- 150 a year, for a desktop robot arm: the far side of the forearm, from its root collar to the wrist fork.
- Datum: wrist axis at the seam; x to the elbow, y outward.
- Near half at y = 0: M2.5 threads at x 58.5, z ±11.5, under recesses 5.2 wide, 1.2 deep.
- Collar at x = 81: octagon 48 (y) x 51 (z), corners cut 11. Two lugs, 6.4 wide and 7.4 deep, stand inside y = 21.5 at x 77.7, z ±11.4. Each has an M2.5 thread and a groove along z, 5.4 narrowing to 4, 1.2 deep.
- Wrist: fixed journal, neck 22, flange 34 seated at y = 25, three M2.5 threads on radius 14.3, one of them at x = −14.3. The wrist turns inside y = 22 and needs x below 37 free.
- Oval cover: radius 23.2 about x 0 and 46, rim at y = 37.5; M2.5 screws at (−20.4, 0), (66.4, 0), (4.4, ±20.4), (41.6, ±20.4).
- A 2.5 mm cable with a plug 10.8 x 1.6 passes near x 48, z 15, and is clipped at x 32, y 32, z 14. A 20 mm motor at x 50.4 ends at y = 19.5.
- Root moment 1.9 N m, shared; journal 26 N.

The root decides the shape: 1.9 N m has to cross into the collar through two lugs a side. Spread over both halves, and over lugs 22.8 mm apart, it pulls each lug with 1.9 / 0.0228 / 2 = 42 N. A wedge on the shell's inner wall fits each lug's groove and takes that on 6.4 x 1.2 mm, about 5 MPa. The screw draws the wedge tight, and holds the 42 x 0.7 / 1.2 = 24 N at most with which the sloping flank pushes it out.

Sintered PA12 gives wedges, posts and the hollow cheek in one piece, with 2.5 mm walls and a 2 mm rim round the bay. No seat needs boring, since the journal's flange is screwed to the cheek and the bearing sits in the wrist.

The cheek's floor is 2.2 mm thick and clears the wrist by 0.8 mm. Its 22.3 mm hole passes the journal's neck. Over it a bay 12.5 mm deep takes the cable, with six bosses for the cover's inserts. Two spigotted posts locate the near half.

The part in build123d (millimetres):

```python
"""Forearm far half."""

import math
from functools import cache
from types import SimpleNamespace as Sizes
from build123d import *

SHOULDER_Z = 168  # the shoulder's axis above the table
ROLL_OFFSET = 19.5  # the elbow's axis to the forearm's roll axis
WALL = 2.5  # load-bearing walls
THIN = 2  # covers, bay rims, wrist and gripper
SLIP = 0.3  # play between printed faces
LEAD = 0.4  # lead-in chamfer
PRESS = 0.01  # interference of a bearing in metal, k5 and N7
PILOT_PLAY = 0.03  # of a carrier or a motor's boss in the hole that centres it
CLEAR = {1.6: 1.8, 2: 2.4, 2.5: 2.9, 3: 3.4, 4: 4.5}  # clearance holes, ISO 273
INSERT_LENGTH = {2: 3, 2.5: 4, 3: 5, 4: 6}  # heat-set inserts, in a hole of d + 1
SPOT, SPOT_DEPTH = 5.4, 1  # spot face under an ISO 7380 M2.5 head
PILOT = 1.7  # for a 2.2 tapping screw
POST = 7  # posts that take an insert
LUG = 6.4  # lugs and tongues that take a side screw
KEY_ROOT, KEY_TIP, KEY_DEPTH, KEY_LUG = 5.4, 4, 1.2, 4.2  # a wedge behind each screw of turret and collar takes the pull; a lug's end beyond its screw
ARM_TIES = [(x, z) for x in (40, 61) for z in (10, -13)]  # screws from the far side
ELBOW = Sizes(top=45, bottom=-6, rear=23, corners=(21, 12), side=24, facet=11, low_facet=5, hub=23.1, axis=ROLL_OFFSET, wall=WALL,
              seam=-38.5, front=-66.5, edge=4.5, screw_x=-42.5, screw_z=(2.8, 29.5))
ROOT_HALF = 25.5
COLLAR_SEAM = 81
ROOT_END, ROOT_NECK, FOREARM_GAP = 46, 37.5, 37.5
ROOT_SCREW_X, ROOT_SCREW_Z = 77.7, 11.4
FOREARM_FLARE = [(22.8, 35), (28.5, 24.2), (35, 12)]
SMALL_OVAL = Sizes(radius=23.2, span=46, screw_r=20.4, screw_span=37.2)
WRIST_HUB = 22
CHEEK_GAP = 0.8
BAY_FLOOR = 3
BAY_TOP = 15.5
COVER_BOSS = 5.8
SMALL = Sizes(name="Small", cup=41, main=(30, 37, 4), cam=(8, 16, 4), journal=(6, 13, 5), rear=(6, 13, 3.5), pins=16, pin=(2.5, 14), pin_r=17,
              out_pin=(3, 16), out_r=11.5, bore=3.5, flat=2.6, tube=(2, 3), pulley=40, pilot=9, screw=2.5, screw_r=8.8, dowel_r=12)
CARRIER_RIM = 1
CARRIER_LAND = 0.4
BELT_PITCH = 2
MOTOR_TEETH = 16
PLATE = 2
TENSION = 0.6  # a motor slides this far each way in its slots
BIG_GUARD = Sizes(name="Shoulder pulley guard", end=54, clip=49.5, screws=[(37, -15), (43, -15)])
SMALL_GUARD = Sizes(name="Small pulley guard", end=62, clip=52.5, screws=[(47, -14.5), (53, -14.5)])
GUARD_ROOF = (15.2, 16.2)
BOARD_Z = 15.7
BOARD_EDGE = 6.5
MOTOR_20 = Sizes(name="20 mm motor", d=20, flats=20, length=42, gearbox=17, offset=0, boss=(7, 1.8), shaft=4, seat=3.7, reach=11.7, screw=2.5, holes=7.5, grip=4,
                 rpm=600, torque=0.045, peak=0.11, grams=43, sold="spur gear motor 20 mm, 12 V, 600 rpm, 0.045 N m, 0.45 A")
J5 = Sizes(name="Wrist", gear=SMALL, motor=MOTOR_20, belt=158, turn=0, oval=SMALL_OVAL, guard=SMALL_GUARD, window=(48.5, 15, 0), fix=[(-13, 13), (28, 15.5)], studs=[(34.5, 7)])
WINDOW = (11.5, 6)  # passes a bus plug
STUD, STUD_PRESS = 7, 0.04  # two studs on the bay's floor take the joint's torque from the plate
TURRET_TIES, FOREARM_TIES = (50, 16.3), (58.5, 11.5)
TIE_SPIGOT, TIE_SEAT = 4.9, 2.5  # the far half's spigot in the near half's post; height of the screw's seat
TRUNNION_NECK = 22
TRUNNION_SCREW_R = 14.3
JOINT_BOARD_HOLES = [(13.5, 5.5), (13.5, -5.5)]
BUS = 2.5
SLIP_LEAD = 2
CLIPS = {"Foot": ((19, -13, 6.9), (-1, 0.45, 0), (0, 0, 1), 2.6), "Foot in": ((-19, 5, 8.5), (0.4, 1, -0.3), (0, 0, 1), 4.8),
         **{g.name: ((g.clip, 0, GUARD_ROOF[1] + BUS / 2), (0, 1, 0), (0, 0, 1), BUS / 2) for g in (BIG_GUARD, SMALL_GUARD)},
         "Turret": ((12, 18, 103.5), (1, 0, 0), (0, 0, 1), 8.5),
         "Shoulder": ((26, -15, 10), (-1, 0, 0), (0, 0, 1), 7.2), "Upper arm": ((40, 10, -2.5), (1, 0, 0), (0, -1, 0), 11),
         "Elbow": ((34, 14, 10), (-1, 0, 0), (0, 0, 1), 7.2), "Elbow in": ((8, 9.5, 0), (1, 0, 0), (0, 1, 0), 12),
         "Forearm": ((66, -5.5, 13), (-0.55, -0.35, 0.75), (0, 1, 0), 18.2),
         "Wrist": ((32, -14, 10), (-1, 0, 0), (0, 0, 1), 7.2), "Wrist in": ((0, 8.5, -8), (0, 0, -1), (0, 1, 0), 8)}
HERE = Location()
FLIP = Rot(180, 0, 0)
NEAR, FAR = -1, 1
ADD, CUT, KEEP = Mode.ADD, Mode.SUBTRACT, Mode.INTERSECT


def facing(origin, normal, x=(1, 0, 0)):
    return Plane(origin, x_dir=x, z_dir=normal).location


def sideways(x, half, z, side):
    """A place on the near or far side of a link, with z pointing out of it."""
    return facing((x, side * half, z), (0, side, 0))


def wrist_bay(side):
    return sideways(0, WRIST_HUB, 0, side)


def polar(radius, angle):
    return radius * math.cos(math.radians(angle)), radius * math.sin(math.radians(angle))


def ring_of(radius, count, first=0):
    return [polar(radius, first + 360 * k / count) for k in range(count)]


def spots(points, frame=HERE, z=0):
    return [frame * Pos(x, y, z) for x, y in points]


def rod(d, z0, z1, places=(HERE,), mode=ADD):
    """Adds, or cuts, a cylinder along z at each place."""
    with Locations(*[p * Pos(0, 0, (z0 + z1) / 2) for p in places]):
        Cylinder(d / 2, abs(z1 - z0), mode=mode)


def bore(d, z0, z1, places=(HERE,)):
    rod(d, z0, z1, places, CUT)


def block(xs, ys, zs, places=(HERE,), mode=ADD):
    """Adds, or cuts, a box between the given limits at each place."""
    with Locations(*[p * Pos(*[sum(span) / 2 for span in (xs, ys, zs)]) for p in places]):
        Box(*[abs(b - a) for a, b in (xs, ys, zs)], mode=mode)


def outline(points, plane=Plane.XY):
    """A polygon; a corner given as (x, y, radius) is rounded."""
    with BuildSketch() as sketch:
        with BuildLine():
            Polyline([p[:2] for p in points], close=True)
        make_face()
        for x, y, radius in [p for p in points if len(p) > 2]:
            fillet(sketch.vertices().sort_by_distance((x, y, 0))[0], radius)
    return plane.location * sketch.face()


def prism(face, start, end, mode=ADD, way=(0, 0, 1)):
    extrude(Pos(Vector(way) * start) * face, amount=end - start, dir=way, mode=mode)


def turned(profile, places=(HERE,), mode=ADD):
    """Revolves a profile of (radius, z) about z at each place."""
    solid = Solid.revolve(outline(profile, Plane.XZ), 360, Axis.Z)
    add([p * solid for p in places], mode=mode)


def inset(points, by):
    """A convex polygon, given anticlockwise, with every side moved inward."""
    moved = []
    for a, b, c in zip(points[-1:] + points, points, points[1:] + points[:1]):
        u, v = (Vector(b) - Vector(a)).normalized(), (Vector(c) - Vector(b)).normalized()
        shift = Vector(-u.Y - v.Y, u.X + v.X) * (by / (1 + u.dot(v)))
        moved.append((b[0] + shift.X, b[1] + shift.Y))
    return moved


def octagon(x0, x1, y0, y1, facet):
    return [(x0 + facet, y0), (x1 - facet, y0), (x1, y0 + facet), (x1, y1 - facet), (x1 - facet, y1), (x0 + facet, y1), (x0, y1 - facet), (x0, y0 + facet)]


def oval(size, less=0, frame=HERE, z=0):
    with BuildSketch() as sketch:
        with Locations((size.span / 2, 0)):
            SlotCenterToCenter(size.span, 2 * (size.radius - less))
    return frame * Pos(0, 0, z) * sketch.face()


def oval_prism(size, less, frame, z0, z1, mode=ADD):
    extrude(oval(size, less, frame, z0), amount=z1 - z0, dir=Plane(frame).z_dir, mode=mode)


def oval_screws(size):
    beside = [(size.span / 2 + k * size.screw_span / 2, side * size.screw_r) for k in (-1, 1) for side in (-1, 1)]
    return [(-size.screw_r, 0), (size.span + size.screw_r, 0), *beside]


def across(points, half, mode=ADD):
    """Extrudes a side view, given in x and z, to both sides."""
    prism(outline(points, Plane.XZ), -half, half, mode, (0, 1, 0))


def flare(rows, x, z):
    """The blend from a link's side up to the round end of a cheek: a body of revolution about y."""
    (r0, y0), (r1, y1), (r2, y2) = rows
    with BuildPart() as part:
        turned([(0, -y0), (r0, -y0), (r1, -y1, 12), (r2, -y2), (r2, y2), (r1, y1, 12), (r0, y0), (0, y0)], [sideways(x, 0, z, NEAR)])
    return part.part


def root_plan(less=0):
    return inset(octagon(-ELBOW.side, ELBOW.side, -ROOT_HALF, ROOT_HALF, ELBOW.facet), less)


@cache
def forearm_body(wall=0):
    neck = SMALL_OVAL.radius - 1.5 - wall
    with BuildPart() as body:
        prism(outline(root_plan(wall), Plane.YZ), FOREARM_GAP + wall, COLLAR_SEAM + wall, way=(1, 0, 0))
        if not wall:
            add(flare(FOREARM_FLARE, SMALL_OVAL.span, 0))
        upper = [(COLLAR_SEAM + wall, ROOT_HALF - wall), (ROOT_END + wall, ROOT_HALF - wall), (ROOT_NECK + wall, neck)]
        across(upper + [(x, -z) for x, z in upper[::-1]], 60, KEEP)
        if not wall:
            oval_prism(SMALL_OVAL, 0, wrist_bay(NEAR), -2 * WRIST_HUB - BAY_TOP, BAY_TOP)
            block((-40, FOREARM_GAP), (-WRIST_HUB - CHEEK_GAP, WRIST_HUB + CHEEK_GAP), (-40, 40), mode=CUT)
    return body.part


def pitch_radius(teeth):
    return teeth * BELT_PITCH / (2 * math.pi)


def belt_centres(drive):
    r1, r2 = pitch_radius(drive.gear.pulley), pitch_radius(MOTOR_TEETH)
    free = drive.belt - math.pi * (r1 + r2)
    return (free + math.sqrt(free ** 2 - 8 * (r1 - r2) ** 2)) / 4


def motor_seat(drive):
    return Pos(belt_centres(drive), 0, BAY_FLOOR) * Rot(0, 0, drive.turn)


def both_sides(points):
    return [(x, side * y) for x, y in points for side in (-1, 1)]


def carrier_hole(gear):
    """In a bay's floor."""
    return gear.main[0] + PRESS + PILOT_PLAY


def plate_screws(drive, frame):
    return [p * FLIP for p in spots(both_sides(drive.fix), frame, BAY_FLOOR - PLATE)]


def trunnion_screws(frame):
    return [p * FLIP for p in spots(ring_of(TRUNNION_SCREW_R, 3, 60), frame, CHEEK_GAP)]


def board_posts():
    return [(BOARD_EDGE + x, y) for x, y in JOINT_BOARD_HOLES]


def root_screws(side, depth):
    return [sideways(ROOT_SCREW_X, ELBOW.side - depth, way * ROOT_SCREW_Z, side) for way in (-1, 1)]


def root_wedges(side):
    """They lie across the forearm."""
    return [p * Rot(0, 0, 90) for p in root_screws(side, WALL)]


TIES = {"Turret": [(way * TURRET_TIES[1], SHOULDER_Z - TURRET_TIES[0]) for way in (-1, 1)], "Upper arm": ARM_TIES, "Forearm": both_sides([FOREARM_TIES])}
ROOT_LUG = KEY_DEPTH + INSERT_LENGTH[2.5] + 2.2  # how far a lug of the collar reaches inward


def insert_holes(d, places):
    """A hole for a heat-set insert under each place, with room for the screw's tip."""
    bore(d + 1, -INSERT_LENGTH[d], 0, places)
    bore(CLEAR[d], -INSERT_LENGTH[d] - 2.2, 0, places)


def spot_faced(places, through):
    """A button head's seat at each place, and the hole under it."""
    bore(SPOT, 0, 4, places)
    bore(CLEAR[2.5], -through, 0, places)


def countersunk(d, places, through):
    """Seats for ISO 10642, flush at each place."""
    head, r = 1.12 * d, CLEAR[d] / 2
    turned([(0, 0.5), (head, 0.5), (head, 0), (r, r - head), (r, -through), (0, -through)], places, CUT)


def clip_place(name):
    at, heading, out, _ = CLIPS[name]
    along = Vector(heading).normalized()
    return facing(at, Vector(out) - along * along.dot(Vector(out)), along)


def cable_clip(name, frame=HERE, lip=2):
    """A post with an open eye, into which the bus is pressed."""
    place, d = frame * clip_place(name), SLIP_LEAD if name == "Forearm" else BUS
    block((-1.5, 1.5), (-2.6, 2.6), (-CLIPS[name][3], lip), [place])
    bore(d - 0.1, -1.5, 1.5, [place * Rot(0, 90, 0)])
    block((-1.5, 1.5), (-0.38 * d, 0.38 * d), (0, lip), [place], CUT)


def wedges(places, mode):
    """The wedge on a half shell, or its groove in a lug; the screw draws them tight."""
    section = outline([(-KEY_ROOT / 2, 0), (-KEY_TIP / 2, -KEY_DEPTH), (KEY_TIP / 2, -KEY_DEPTH), (KEY_ROOT / 2, 0)], Plane.YZ)
    for place in places:
        extrude(place * section, amount=LUG / 2, both=True, mode=mode)


def bay(drive, bay_of, side):
    """Hollows a cheek: rim, bosses for the cover, cable window; the plate's studs and the holes for motor and carrier near, the trunnion's far."""
    size, motor, frame = drive.oval, drive.motor, bay_of(side)
    slid_in = bay_of(NEAR) * motor_seat(drive) * Pos(motor.offset - TENSION, 0, 0)  # the fork's floor is hollowed for the motor, slid inward to take its belt
    bore(motor.d + 2 * SLIP, -motor.length - SLIP, -BAY_FLOOR, [slid_in])
    oval_prism(size, 0.5, frame, CHEEK_GAP, BAY_FLOOR)
    oval_prism(size, THIN, frame, BAY_FLOOR, BAY_TOP, CUT)
    rod(COVER_BOSS, BAY_FLOOR, BAY_TOP, spots(oval_screws(Sizes(**{**vars(size), "screw_r": size.screw_r - 0.2})), frame))
    insert_holes(2.5, spots(oval_screws(size), frame, BAY_TOP))
    x, y, slant = drive.window
    with BuildSketch() as window:
        with Locations((x, -side * y)):
            SlotOverall(*WINDOW, rotation=-side * slant)
    extrude(frame * Pos(0, 0, -6) * window.sketch, amount=BAY_FLOOR + 6, mode=CUT)
    if side == NEAR:
        r, cone = carrier_hole(drive.gear) / 2, CARRIER_RIM + CARRIER_LAND + SLIP
        turned([(0, 0), (r + cone, 0), (r, cone), (r, BAY_FLOOR), (0, BAY_FLOOR)], [frame], CUT)
        r, top = (STUD + STUD_PRESS) / 2, BAY_FLOOR + PLATE + LEAD
        turned([(0, BAY_FLOOR), (r, BAY_FLOOR), (r, top - LEAD), (r - LEAD, top), (0, top)], spots(both_sides(drive.studs), frame))
        bore(motor.d + 2 * TENSION + 2 * SLIP + 0.1, -2 * BAY_FLOOR, 0, [frame * motor_seat(drive) * Pos(motor.offset, 0, 0)])
        bore(CLEAR[2], BAY_FLOOR - 0.7, BAY_FLOOR, spots(drive.guard.screws, frame))
        rod(5, BAY_FLOOR, BOARD_Z, spots(board_posts(), frame))
        bore(PILOT, BOARD_Z - 7, BOARD_Z, spots(board_posts(), frame))
        countersunk(2, plate_screws(drive, frame), PLATE)
    else:
        bore(TRUNNION_NECK + SLIP, 0, BAY_FLOOR, [frame])
        countersunk(2.5, trunnion_screws(frame), BAY_FLOOR - CHEEK_GAP)
        cable_clip(drive.name, frame)


def ties(link, side, reach):
    """Posts across a link: an insert in the near half, a spigot and the screw's well in the far one."""
    places = [sideways(x, 0, z, FAR) for x, z in TIES[link]]
    rod(POST, 0, side * reach, places)
    if side == NEAR:
        bore(TIE_SPIGOT + SLIP, -1.2, 0, places)
        insert_holes(2.5, [p * Pos(0, 0, -1.2) for p in places])
    else:
        rod(TIE_SPIGOT, -1.2, 0, places)
        bore(CLEAR[2.5], -1.2, TIE_SEAT, places)
        bore(SPOT - 0.2, TIE_SEAT, reach + 2, places)


def half_of(outer, inner, side):
    add(outer)
    add(inner, mode=CUT)
    block((-300, 300), (0, side * 100), (-300, 300), mode=KEEP)


side = FAR

with BuildPart() as half:
    half_of(forearm_body(), forearm_body(WALL), side)
    bay(J5, wrist_bay, side)
    ties("Forearm", side, WRIST_HUB + CHEEK_GAP + 1)
    block((-KEY_LUG - SLIP, LUG), (-LUG / 2 - 0.15, LUG / 2 + 0.15), (-ROOT_LUG - SLIP, 0), root_screws(side, WALL), CUT)
    wedges(root_wedges(side), ADD)
    spot_faced(root_screws(side, SPOT_DEPTH), WALL + KEY_DEPTH)
    if side == NEAR:
        cable_clip("Forearm")

result = half.part
```
